A freezer's condenser has three rows of tubes, one behind another in the air stream. Each row gets its own block of fins, which is the part to design.

- Tubes: eight copper tubes of 8 mm in one row, 32 mm apart. They are pushed through and then expanded.
- Fin surface: at least 0.9 m² for each row.
- The rows are 32 mm apart along the air stream. The first that the air meets carries liquid and the last carries hot gas, so no fin may lead heat from one row to the next.
- Room along the tubes: 327 mm between two side sheets.
- Room across the tubes, from the middle of the row: 136 mm to each end.
- A fan draws filtered room air through; some fine dust gets past the filter.
- 6,000 a year.

The pack has 64 fins of 0.3 mm aluminium at 5 mm pitch. Each fin is 29 x 270 mm with eight 8.2 mm holes, which leaves 2 x 7,410 mm² of surface. Times 64 that is 0.95 m². At 5.5 mm pitch even the full 327 mm of room would hold only 60 fins, or 0.89 m², too little.

Nearly pure 1050 aluminium conducts heat well and stamps cleanly in thin strip. Each fin has a folded edge along its top and bottom that reaches the next fin. The folds set the pitch without spacers and close the pack's two ends, so air cannot slip out there.

A depth of 29 mm leaves 3 mm of air between neighbouring packs, and this keeps the gas row from warming the liquid row. The holes are 8.2 mm, because 8 mm like the tubes would leave no play to push a tube through 64 fins. Plain edges would touch it over only 0.3 mm, so each hole has a drawn collar 1 mm long, which a small expansion of the tubes then makes tight. With the last fin's collars the pack is 316.3 mm long, which fits the 327 mm of room.

The model, in build123d:

```python
"""Fin pack."""

from build123d import *

ON = (Align.CENTER, Align.CENTER, Align.MIN)
CUT = Mode.SUBTRACT
SUCTION = 8
SHROUD_W = 330
FINS = 64
FIN_T = 0.3
FIN_PITCH = 5
FIN_W = 29
FIN_H = 270
ROW_PITCH = 32
FIN_HOLES = [(3.5 - k) * ROW_PITCH for k in range(8)]
HOLE_D = SUCTION + 0.2  # play to push the tubes through before they are expanded
COLLAR = 1  # drawn out of the fin round each hole, to grip the expanded tube


def rod(d, z0, z1, mode=Mode.ADD, places=((0, 0),)):
    """Cylinders along z."""
    with Locations(*[(x, y, z0) for x, y in places]):
        Cylinder(d / 2, z1 - z0, align=ON, mode=mode)


with BuildPart() as p:
    Box(FIN_W, FIN_H, (FINS - 1) * FIN_PITCH + FIN_T, align=ON)
    with Locations([(0, 0, FIN_T + k * FIN_PITCH) for k in range(FINS - 1)]):
        Box(FIN_W, FIN_H - 2 * FIN_T, FIN_PITCH - FIN_T, align=ON, mode=CUT)
    with Locations([(0, z, FIN_T + k * FIN_PITCH) for k in range(FINS) for z in FIN_HOLES]):
        Cylinder(HOLE_D / 2 + FIN_T, COLLAR, align=ON)
    rod(HOLE_D, 0, SHROUD_W, CUT, [(0, z) for z in FIN_HOLES])

result = p.part
```
